- Clamps one incoming phase cable in a 200 A main breaker.
- Cable: 1 AWG to 300 kcmil, copper or aluminium, up to 16 mm across. It arrives along y, its axis 15.5 mm above the datum.
- Datum: the front face of a tinned copper strap, 24 mm wide, on which the part sits. An M6 screw from behind the strap holds it, centred under the part.
- The installer tightens the clamp from the front with a hexagon key, through a 10 mm hole on the same centre line.
- Room: 25 mm between the side walls, 28 along the cable, 40 high. Arc gas passes above.
- Duty: 200 A continuous; the cable must not work loose with heating and cooling.
- Yearly need: 18,000.

A solid block does the whole job: cable hole, clamp thread and fixing thread. Aluminium suits both kinds of cable, and tin keeps oxide off the joint with the copper strap. I saw the block from an extruded bar 24 x 39.5 mm in lengths of 24, then drill and tap it.

The bore is 17 mm for a 16 mm cable, centred at 15.5 to meet it straight. That leaves a floor of 7 mm, enough for about six turns of the M6 fixing screw, and 3.5 mm of wall at each side.

Above the bore, 15.5 mm of height carries an M16 x 1.5 thread. The large cable needs that height, so that the set screw does not stand up into the arc gas; on the small cable it runs far down and still holds in the lower threads. M16 is nearly as wide as the bore, so it presses the strands flat without cutting in, and its 8 mm key passes the access hole.

The model, in FreeCAD:

```python
"""Line lug."""

import FreeCAD as App
import Part
from FreeCAD import Vector

BACK = Vector(0, 1, 0)
LUG_SCREW = 6
LINE_LUG_W, LINE_LUG_H, LINE_BORE, LINE_BORE_H = 24, 39.5, 17, 15.5
LINE_SET_SCREW = (16, 1.5, 16)  # diameter, pitch, length: 3.7 of full thread on 1 AWG, and flush on 300 kcmil


half = LINE_LUG_W / 2
lug = Part.makeBox(LINE_LUG_W, LINE_LUG_W, LINE_LUG_H, Vector(-half, -half, 0))
lug = lug.makeFillet(1, [e for e in lug.Edges if e.BoundBox.YLength > half])
lug = lug.cut(Part.makeCylinder(LINE_BORE / 2, LINE_LUG_W, Vector(0, -half, LINE_BORE_H), BACK))  # 1 AWG to 300 kcmil
lug = lug.cut(Part.makeCylinder(LINE_SET_SCREW[0] / 2, LINE_LUG_H - LINE_BORE_H, Vector(0, 0, LINE_BORE_H)))
lug = lug.cut(Part.makeCylinder(LUG_SCREW / 2, LINE_BORE_H))

result = lug.removeSplitter()
Part.show(result)
```
